- Hangs one end of a sheet folder's leaf on its hinge pin. The leaf swings 150 degrees by hand.
- Datum: the hinge axis, leaf hanging; sideways, the inner face of the frame's cheek.
- Pin: 20 mm, in a bronze bush 24 mm outside and 16 mm long, 1 to 17 mm inside the cheek. The bush has an oil groove at mid-length and is oiled weekly.
- Leaf block: its rear face is in the axis plane, 28 to 108 mm down. M8 bolts pass through its upright slots 39 and 97 mm down.
- The leaf's height must adjust by 2 mm each way, and hold.
- Gas spring: 400 N, on an M8 ball stud 9 mm behind and 70 mm down, on the cheek side.
- Room: the bed begins 37 mm behind.
- Load: 6.5 kN, pulling the leaf down.
- Damp containers; 600 a year.

A flat arm can hold the bush, bolts, adjuster and gas spring in one piece. It is cut by laser from 16 mm S355, then bored and tapped. The thickness matches the bush.

The eye has a 25 mm radius, which leaves 13 mm round the 24 mm seat and 12 mm to the bed. The front edge lies in the axis plane, flat against the leaf block, and is tapped M8 at 39 and 97 mm.

A toe reaches 15 mm forward under the block. An M8 jack screw through its 13 mm depth sets the leaf's height and carries it if the bolts slip. The arm is then weakest across the lower bolt hole, where 8 x 22.6 mm remain. Pull gives 36 MPa, and the offset 6,500 x 18.8 / 684 = 179. The sum of 215 MPa is too near the yield of S235.

As drawn, the block has square rear corners and adjusts by only 1 mm each way, not 2, before it rides up on the arm's 2 mm inner radii, under the eye and above the toe. So 1.5 mm chamfers on its upper and lower rear edges are asked of the block's designer, and must be settled before the arm is made. Its flat rear face then spans 29.5 to 106.5 mm down, and reaches 27.5 and 108.5 at the ends of the 2 mm adjustment. The radii begin at 26.9 and 109, so both stay clear.

A 3 mm oil hole enters the eye from above. Powder coat spares seats and threads.

The model, in OpenSCAD:

```openscad
// Hinge arm, as it hangs. The origin lies on the hinge axis at mid-thickness,
// 9 mm inside the cheek's inner face; y points to the rear and z up.

$fn = 96;

CORNER_R = 2;  // of pieces cut from plate
SEAT_D = 24;
GREASE_WAY_D = 3;
BOLT_THREAD = 8;
EYE_R = 25;
ARM_T = 16;
ARM_BACK = 22;
TOE_FRONT = -15;
TOE_TOP_H = -111;
TOE_BOTTOM_H = -124;
LEAF_BOLT_HS = [-39, -97];
JACK_Y = -7.5;
OIL_HOLE_ANGLE = 65;  // up from the rear of the hinge arm's eye
OIL_CUP_D = 7;
UPPER_BALL = [9, -70];
eps = 0.01;

module outline() {
    // outer corners, then inner ones
    offset(r = -CORNER_R) offset(delta = CORNER_R)
    offset(r = CORNER_R) offset(delta = -CORNER_R)
    union() {
        polygon([
            [0, 0],
            [0, TOE_TOP_H],
            [TOE_FRONT, TOE_TOP_H],
            [TOE_FRONT, TOE_BOTTOM_H],
            [ARM_BACK, TOE_BOTTOM_H],
            [EYE_R, 0]
        ]);
        circle(EYE_R);
    }
}

// Grease way with a 90 degree countersink, down from z = 0
module oil_hole() {
    translate([0, 0, -EYE_R])
        cylinder(d = GREASE_WAY_D, h = EYE_R + eps);
    translate([0, 0, -OIL_CUP_D / 2])
        cylinder(r1 = 0, r2 = OIL_CUP_D / 2 + eps, h = OIL_CUP_D / 2 + eps);
}

module arm() {
    difference() {
        rotate([90, 0, 90])
            linear_extrude(ARM_T, center = true)
                difference() {
                    outline();
                    circle(d = SEAT_D);
                    translate(UPPER_BALL)
                        circle(d = BOLT_THREAD);  // M8 for the gas spring's ball stud
                }

        for (h = LEAF_BOLT_HS)
            translate([0, 0, h])
                rotate([90, 0, 0])
                    cylinder(d = BOLT_THREAD, h = 2 * EYE_R + 2, center = true);

        translate([0, JACK_Y, TOE_BOTTOM_H - eps])
            cylinder(d = BOLT_THREAD, h = TOE_TOP_H - TOE_BOTTOM_H + 2 * eps);

        rotate([OIL_HOLE_ANGLE - 90, 0, 0])
            translate([0, 0, EYE_R])
                oil_hole();
    }
}

arm();
```
